Round the rim of a suction pad runs a replaceable seal that grips oily sheet metal. Heights count upward from z = 0, where the seal first touches the sheet. The pad's aluminium disc has its underside at z = 5. Its edge is 194 mm across up to z = 9; above that a groove with a 188 mm floor runs to z = 14, under a rim 206 mm across. Inside the seal, a rubber mat stops the sheet at z = 2, and the seal must support the sheet at that same height. At -60 kPa the pad has to hold twice its worst load of 1,010 N. The seal is changed by hand, without glue, and 1,600 are needed a year.

Twice 1,010 N at 0.06 MPa needs a circle of at least 207 mm. I place the lip's flat between 224 and 230 mm; the inner edge alone then gives 39,400 mm² and 2.36 kN.

The ring is pressed in one piece from NBR, which withstands oil.

- **Bead:** 1 mm thicker than the groove and 1 mm smaller in radius, so it sits squeezed and stretched and seals without glue.
- **Skirt:** it slopes outward and thins from about 4.5 to 3 mm, so the lip bends first and follows the sheet.
- **Heel:** a 5 mm wide ring at z = 2, just outside the disc's edge. The lip gives 2 mm, then the sheet rests on heel and mat together, 3 mm clear of the metal.
- **Notches:** eight, each 6 mm wide and 2.5 mm high, through the heel. Without them the heel would close off the space behind the lip, and the vacuum would not reach the full diameter.

The mould parts above the lip's edge and at the top of the bead, away from the sealing face.

CAD program (build123d, mm):

```python
"""Pad seal."""

from build123d import *

PAD_D, LIP_FLAT, LIP_EDGE = 230, 3, 1
GROOVE_D, GROOVE_LOW, GROOVE_TOP, BEAD_D = 188, 9, 14, 194  # the seal's groove
BEAD_SQUEEZE = 1  # the bead is moulded so much thicker than the groove, and so much smaller in radius
HEEL_WIDTH, HEEL_Z, SKIRT_D = 5, 2, 210
HEEL_NOTCHES, HEEL_NOTCH = 8, (6, 2.5)  # let the vacuum through to the lip
Z = Vector(0, 0, 1)
STANDING = (Align.CENTER, Align.CENTER, Align.MIN)
CUT = Mode.SUBTRACT


def polygon(points, plane=Plane.XZ):
    with BuildSketch(plane) as outline:
        with BuildLine():
            Polyline(*points, close=True)
        make_face()
    return outline.sketch


def seal_section():
    """Bead, skirt, lip, and the heel on which the sheet comes to rest."""
    bead, crest, heel, lip = GROOVE_D / 2 - BEAD_SQUEEZE, GROOVE_TOP + BEAD_SQUEEZE, BEAD_D / 2, PAD_D / 2
    return [(bead, GROOVE_LOW), (bead, crest), (heel, crest), (heel + BEAD_SQUEEZE, GROOVE_TOP), (SKIRT_D / 2, GROOVE_TOP), (lip, LIP_EDGE), (lip, 0), (lip - LIP_FLAT, 0), (heel + HEEL_WIDTH + 2, GROOVE_LOW - 1),
            (heel + HEEL_WIDTH + 1, GROOVE_LOW - 1), (heel + HEEL_WIDTH, HEEL_Z), (heel, HEEL_Z), (heel, GROOVE_LOW)]


with BuildPart() as seal:
    revolve(polygon(seal_section()), Axis.Z)
    with Locations(Z * HEEL_Z), PolarLocations((BEAD_D + HEEL_WIDTH) / 2, HEEL_NOTCHES):
        Box(HEEL_WIDTH + 2, *HEEL_NOTCH, align=STANDING, mode=CUT)

result = seal.part
```
